In an endlessly turning camera, a capsule slip ring must stand on the pan axis and be wired before the camera's cover goes on. This part holds it. Heights are from the top face of a fixed ring with a 25.9 mm bore and three M3 threads on a 32 mm circle. The slip ring's flange, 24 mm across with three small screws on an 18.4 mm circle, sits 6.5 mm above that face, and its 12.4 mm body hangs 22 mm down. The cover and its mounting plate, with 24.4 mm holes, come down over it and rest 2 mm above the face. Inside the bore a 17 mm spindle turns, ending 9.5 mm below the face, with a snap ring 19.9 mm across. It is hollow, and the slip ring's body reaches 6 mm into its 14 mm bore. A bearing's top lies at 12.5 mm below. Loads are slight: the slip ring's drag and its leads. Make 150 a year.

This is a stepped sleeve with almost no load, and 150 a year don't repay a mould. Sintered PA12 takes small tapping screws well and needs no further work.

A flange 39 mm across and 2 mm thick lies on the fixed ring and is clamped there by the screws that hold the cover. Above it a 24 mm collar rises 4.5 mm to the slip ring's seat and passes through the cover's hole with 0.2 mm all round.

Below, a 25.4 mm spigot enters the bore and centres the holder. It stops 0.4 mm above the bearing, so it never presses on it. Inside, the bore is 13 mm for the capsule, then opens to 21.4 mm from 4 mm above the spindle's end. That leaves 0.75 mm round the snap ring and 2 mm of wall.

The three 1.8 mm pilot holes go 9 mm deep, in the thick part between capsule and rim.

CAD program (build123d, mm):

```python
"""Slip ring holder. Seats the slip ring on the fixed ring, so that its lead is plugged in before the cover goes on.

Heights are from the camera's tilt axis: the fixed ring's top face lies at z = 104.5.
Only DECK_Z, CAMERA_PLATE_Z and CAMERA_AT are from the ground, 101 mm below that axis.
"""

import math
from build123d import *

PLATE = 2
M3_CLEAR = 3.4
BREAK, PRINT_PLAY = 0.3, 0.6
PAN_BEARING = (17, 26, 5)
DECK_Z = 228
DAMPER_HEIGHT = 16
CAMERA_PLATE_Z = DECK_Z - DAMPER_HEIGHT - PLATE
CAMERA_AT = (0, -53, 101)
CAMERA_TOP = CAMERA_PLATE_Z - CAMERA_AT[2]
CUP_ROOF = 2.5
GEAR_Z = 70
BARREL_D = 39
RING_LIP = 2
RING_PCD = 32
HOLDER_FLANGE = 2
RING_TOP = CAMERA_TOP - CUP_ROOF - HOLDER_FLANGE
SLEEVE_LENGTH = 10
PAN_BEARING_Z = (GEAR_Z + RING_LIP, GEAR_Z + RING_LIP + PAN_BEARING[2] + SLEEVE_LENGTH)
CIRCLIP_Z = PAN_BEARING_Z[1] + PAN_BEARING[2]
SPINDLE_TOP = 95
SLIP_RING_D = 12.4
SLIP_RING_FLANGE = 24
SLIP_RING_PCD = 18.4
SLIP_RING_Z = CAMERA_TOP + PLATE
PILOT_22 = 1.8


def polar(radius, angle):
    return radius * math.cos(math.radians(angle)), radius * math.sin(math.radians(angle))


def circle_of(diameter, count, start=0):
    return [polar(diameter / 2, start + 360 * k / count) for k in range(count)]


def half_section(points):
    """A turned piece's half section, from (radius, height) corners."""
    with BuildSketch(Plane.XZ) as section:
        Polygon(*points, align=None)
    return section.sketch


RING_SCREWS = circle_of(RING_PCD, 3, 90)
SLIP_RING_SCREWS = circle_of(SLIP_RING_PCD, 3, 30)

bore_r, spigot_r, spigot_z = (SLIP_RING_D + PRINT_PLAY) / 2, (PAN_BEARING[1] - PRINT_PLAY) / 2, CIRCLIP_Z + 0.4
collar_r, flange_top = SLIP_RING_FLANGE / 2, RING_TOP + HOLDER_FLANGE
with BuildPart() as holder:
    revolve(half_section([(bore_r, SLIP_RING_Z), (bore_r, SPINDLE_TOP + 4), (10.7, SPINDLE_TOP + 4), (10.7, spigot_z), (spigot_r - 0.4, spigot_z),
                          (spigot_r, spigot_z + 0.4), (spigot_r, RING_TOP), (BARREL_D / 2, RING_TOP), (BARREL_D / 2, flange_top), (collar_r, flange_top),
                          (collar_r, SLIP_RING_Z - BREAK), (collar_r - BREAK, SLIP_RING_Z)]), Axis.Z)
    with Locations(*[(x, y, flange_top) for x, y in RING_SCREWS]):
        Hole(M3_CLEAR / 2, HOLDER_FLANGE)
    with Locations(*[(x, y, SLIP_RING_Z) for x, y in SLIP_RING_SCREWS]):
        Hole(PILOT_22 / 2, 9)

result = holder.part
```
